Design the suction cup that grips glass, wood and polished stone for a vacuum lifter, without marking them, at up to 80 °C: rated pull 83 N at 75 kPa with three times that in theory, sealing on panels 2° askew, and dishing 0.8 mm steel sheet by at most 0.1 mm. It is pushed by hand onto a metal disc whose front face is z = 0, with a flange 64 mm across from z = 0 to 3 mm, bevelled 2.2 mm at 45° on its front edge, and a 60 mm body up to z = 10 mm. Air leaves through a 12 mm hole on the disc's axis or, on other discs, through a 14 mm wide, round-ended recess in the front face that starts 7.8 mm from the axis, feeds an 8 mm hose and must stay open however the cup is turned; the load may lie up to 10 mm in front of the disc, and 5,000 cups are made a year.

Three times 83 N at 75 kPa needs a 65 mm sealing circle, so the lip's edge is at 66 mm. The lip can travel 2.5 mm before the studs touch; 2° across 65 mm takes 2.3 mm. An outside groove, with its root at 56.5 mm, frees the lip from the socket wall.

Socket and groove are 59 and 63 mm, 1 mm under the metal, and seal by that stretch.

Two staggered rings of 16 studs, 1 mm high, carry thin sheet and keep air moving. On the 35 mm inner ring, 0.8 mm steel dishes by about 0.05 mm. The 27.5 mm opening uncovers about 55 mm² of the recess at any angle, against 50 mm² in the hose.

Non-marking natural rubber suits 80 °C and dry panels. At 60 Shore A the studs do not squash flat. The cup is compression moulded, because the undercut socket can be stretched off its core.

The part in FreeCAD (millimetres):

```python
"""Grey cup. The cup for glass, wood and stone, to 80 C.

Sealing edge on z = 0, socket up; the disc's front face, z = 0 in the brief, lies here at FLOOR_Z = 7.
"""

import math

import FreeCAD as App
import Part
from FreeCAD import Vector

BODY_D = 60
SUPPORT_H = 10
FLANGE_D = 64
FLANGE_H = 3
FLANGE_BEVEL = 2.2  # on the front edge, leads the flange through the socket's mouth
CUP_H = 17
WALL_D = 68
WALL_H = 11
WALL_EDGE_R = 0.8
STRETCH = 1  # socket and groove are this much smaller than the metal, and seal on it
SOCKET_D = BODY_D - STRETCH
GROOVE_D = FLANGE_D - STRETCH
MOUTH_BEVEL = 0.9
MOUTH_R = 1  # blends the bevel into rim and socket
CORNER_R = 0.5
FLOOR_Z = CUP_H - SUPPORT_H  # the support's back lies level with the rim
FLOOR_T = 3.5
FIELD_Z = FLOOR_Z - FLOOR_T
FIELD_D = 50
OPENING_D = 27.5
BORDER_D = 31.5
BORDER_DEPTH = 1
BORDER_R = 0.3
OPENING_T = 1.2  # the sunk border thins to this at the opening
LIP_D = 66
LIP_EDGE_T = 0.9
LIP_EDGE_R = 0.3
LIP_CONE_D = 62.5  # where the cone, drawn on, meets the sealing plane
LIP_FLARE_R = 4
NECK_D = 56.5  # root of the groove that lets the lip bend by itself
NECK_Z = 4.4
NECK_GAP = 1
STUD_D = 2.6
STUD_H = 1
STUD_COUNT = 16  # in each ring
OUTER_STUDS_D = 44.5
INNER_STUDS_D = 35
STUD_PITCH = 360 / STUD_COUNT


def rounded_path(corners):
    """Edges through these ((radius, height), fillet radius) corners, in the XZ plane."""
    points = [Vector(r, 0, z) for (r, z), _ in corners]
    edges = []
    start = points[0]
    for i in range(1, len(points) - 1):
        point, radius = points[i], corners[i][1]
        if radius == 0:
            edges.append(Part.LineSegment(start, point).toShape())
            start = point
            continue
        back = (points[i - 1] - point).normalize()
        ahead = (points[i + 1] - point).normalize()
        half = back.getAngle(ahead) / 2
        setback = radius / math.tan(half)
        first, last = point + back * setback, point + ahead * setback
        middle = point + (back + ahead).normalize() * (radius / math.sin(half) - radius)
        edges.append(Part.LineSegment(start, first).toShape())
        edges.append(Part.Arc(first, middle, last).toShape())
        start = last
    edges.append(Part.LineSegment(start, points[-1]).toShape())
    return edges


pinch = 0

border_z, shoulder_z = FIELD_Z + BORDER_DEPTH, FLOOR_Z + FLANGE_H
opening = (OPENING_D / 2, FLOOR_Z)
border = [(OPENING_D / 2, FLOOR_Z - OPENING_T), (BORDER_D / 2, border_z), (BORDER_D / 2, FIELD_Z)]
lip_root, flare = (FIELD_D / 2, FIELD_Z), (LIP_CONE_D / 2, 0)
lip_edge = [(LIP_D / 2, 0), (LIP_D / 2, LIP_EDGE_T)]
neck = [(NECK_D / 2 + NECK_GAP / 2, NECK_Z - NECK_GAP / 2), (NECK_D / 2 + NECK_GAP / 2, NECK_Z + NECK_GAP / 2)]
wall_foot, rim = (WALL_D / 2, CUP_H - WALL_H), (WALL_D / 2, CUP_H)
mouth, shoulder = [(SOCKET_D / 2 + MOUTH_BEVEL, CUP_H), (SOCKET_D / 2, CUP_H - MOUTH_BEVEL)], (SOCKET_D / 2, shoulder_z)
groove = [(GROOVE_D / 2, shoulder_z), (GROOVE_D / 2, FLOOR_Z + FLANGE_BEVEL), (GROOVE_D / 2 - FLANGE_BEVEL, FLOOR_Z + pinch)]

section = rounded_path([
    (neck[1], 0),
    (wall_foot, CORNER_R),
    (rim, WALL_EDGE_R),
    (mouth[0], MOUTH_R),
    (mouth[1], MOUTH_R),
    (shoulder, CORNER_R),
    (groove[0], CORNER_R),
    (groove[1], CORNER_R),
    (groove[2], CORNER_R),
    (opening, BORDER_R),
    (border[0], 0),
    (border[1], BORDER_R),
    (border[2], 0),
    (lip_root, 0),
    (flare, LIP_FLARE_R),
    (lip_edge[0], LIP_EDGE_R),
    (lip_edge[1], LIP_EDGE_R),
    (neck[0], 0),
])
section.append(Part.Arc(
    Vector(neck[0][0], 0, neck[0][1]),
    Vector(NECK_D / 2, 0, NECK_Z),
    Vector(neck[1][0], 0, neck[1][1]),
).toShape())
cup = Part.Face(Part.Wire(section)).revolve(Vector(0, 0, 0), Vector(0, 0, 1), 360)

# Two staggered rings of domed studs: they stop the lip, and the air passes between them
dome_r = (STUD_D**2 / 4 + STUD_H**2) / (2 * STUD_H)
studs = []
for ring_d, start in ((OUTER_STUDS_D, 0), (INNER_STUDS_D, STUD_PITCH / 2)):
    for i in range(STUD_COUNT):
        angle = math.radians(start + i * STUD_PITCH)
        centre = Vector(ring_d / 2 * math.cos(angle), ring_d / 2 * math.sin(angle), FIELD_Z - STUD_H + dome_r)
        studs.append(Part.makeSphere(dome_r, centre, Vector(0, 0, 1), -90, 0, 360))

result = cup.multiFuse(studs).removeSplitter()
Part.show(result)
```
